This is the foot of a small motor-driven water pump. The whole pump stands on it through a single leg. Heights are from the floor, lengths from the centre of the floor-hole pattern.
- Floor: four 9 mm holes, 138 mm along by 108 mm across.
- Leg: a flat sole 18 mm long and 71 mm wide, 23 mm high, centred 25 mm forward. It has two M8 threads, 36 mm apart across the pump, 17.5 mm deep, open downward.
- A clamp hinge hangs down to 15.5 mm above the floor, from 46 to 66 mm forward; only its pin ends, 18.5 mm up, reach back to 43.5 mm. Stay below it there and further forward.
- Elsewhere stay under 40 mm high, within 180 × 145 mm.
- Load: up to 15 kg with water, shaken at 48 Hz, so stiffness matters.
- Wet floors; 20,000 a year.

All the weight stands on one narrow seat, so I want a stiff, heavy block and choose grey iron, sand cast. The plate is 160 × 130 mm and 8 mm thick, rising to a pedestal under the leg. Its front slopes down to the plate and stays 4 mm clear of the hinge.

The underside is hollow, with 12° draft, to save iron and to make room for the leg bolts. Their heads seat in 15 mm counterbores 15 mm above the floor, with 8 mm of iron between head and leg. An M8 head on a 2 mm lock washer then stays 5 mm clear of the floor.

A shallow channel along the bottom leaves two strips, each 25 mm wide, under the floor holes. Only these and the leg seat need milling, and both carry 2 mm of stock. Two low rests at the rear, with 5 mm holes, do no work here.

The part in build123d (millimetres):

```python
"""Base."""

from build123d import *

BOTTOM = (Align.CENTER, Align.CENTER, Align.MIN)
LEG_X, LEG_L, LEG_W, LEG_Z, LEG_BOLTS = 204, 18, 71, 23, 36
BASE_X, BASE_L, BASE_W, BASE_T, BASE_HOLES, BASE_STOCK = 229, 160, 130, 8, (138, 108), 2
PEDESTAL_Z, REST_X, REST_Y, REST_Z, REST_HOLES, BOLT_SEAT_Z = 21.5, 287, 19, 24, 26, 15


def base_body():
    leg, rest = LEG_X - BASE_X, REST_X - BASE_X
    with BuildPart() as casting:
        with BuildSketch(Plane.XY.offset(-BASE_STOCK)):
            RectangleRounded(BASE_L, BASE_W, 6)
        extrude(amount=BASE_T + BASE_STOCK, taper=2)
        fillet(casting.edges().group_by(Axis.Z)[-1], 1.5)
        with BuildSketch(Plane.XY.offset(BASE_T)), Locations((rest, 0)):
            RectangleRounded(29, 85, 3)
        extrude(amount=PEDESTAL_Z - BASE_T, taper=4)
        fillet(casting.faces().filter_by(Axis.Z).group_by(Axis.Z)[1][0].inner_wires()[0].edges(), 2)
        for z, front, width in ((BASE_T, -47, 90), (PEDESTAL_Z, -36, 76)):
            with BuildSketch(Plane.XY.offset(z)), Locations((front, 0)):
                RectangleRounded(rest - front, width, 3, align=(Align.MIN, Align.CENTER))
        loft()
        with BuildSketch(Plane.XY.offset(PEDESTAL_Z)), Locations((rest, REST_Y), (rest, -REST_Y)):  # rests, unused by this motor
            RectangleRounded(24, 26, 3)
        extrude(amount=REST_Z - PEDESTAL_Z, taper=10)
        with BuildSketch(Plane.XY.offset(PEDESTAL_Z)), Locations((leg, 0)):
            RectangleRounded(LEG_L + 2, LEG_W + 2, 3)
        extrude(amount=LEG_Z + BASE_STOCK - PEDESTAL_Z, taper=5)
    return casting.part


def base_hollow():
    with BuildPart() as hollow:
        with BuildSketch(Plane.XY.offset(-BASE_STOCK)), Locations((13, 0)):
            RectangleRounded(110, 80, 8)
        extrude(amount=BOLT_SEAT_Z + BASE_STOCK - 1.5, taper=12)
        fillet(hollow.edges().group_by(Axis.Z)[-1], 3)
        with BuildSketch(Plane.YZ), Locations((0, -BASE_STOCK)):  # the base stands on two strips
            Trapezoid(84, BASE_STOCK + 2, 45, align=(Align.CENTER, Align.MIN))
        extrude(amount=BASE_L / 2 + 3, both=True)
    return hollow.part


with BuildPart() as base:
    add(base_body())
    add(base_hollow(), mode=Mode.SUBTRACT)
    split(bisect_by=Plane.XY)
    with Locations((LEG_X - BASE_X, 0, LEG_Z)):
        Box(30, BASE_W, 5, align=BOTTOM, mode=Mode.SUBTRACT)
    with GridLocations(*BASE_HOLES, 2, 2):
        Hole(9 / 2)
    with Locations(Pos(LEG_X - BASE_X, 0) * Rot(180, 0, 0)), GridLocations(1, LEG_BOLTS, 1, 2):
        CounterBoreHole(9 / 2, 15 / 2, BOLT_SEAT_Z)
    with Locations((REST_X - BASE_X, 0)), GridLocations(1, REST_HOLES, 1, 2):
        Hole(5 / 2)

result = base.part
```
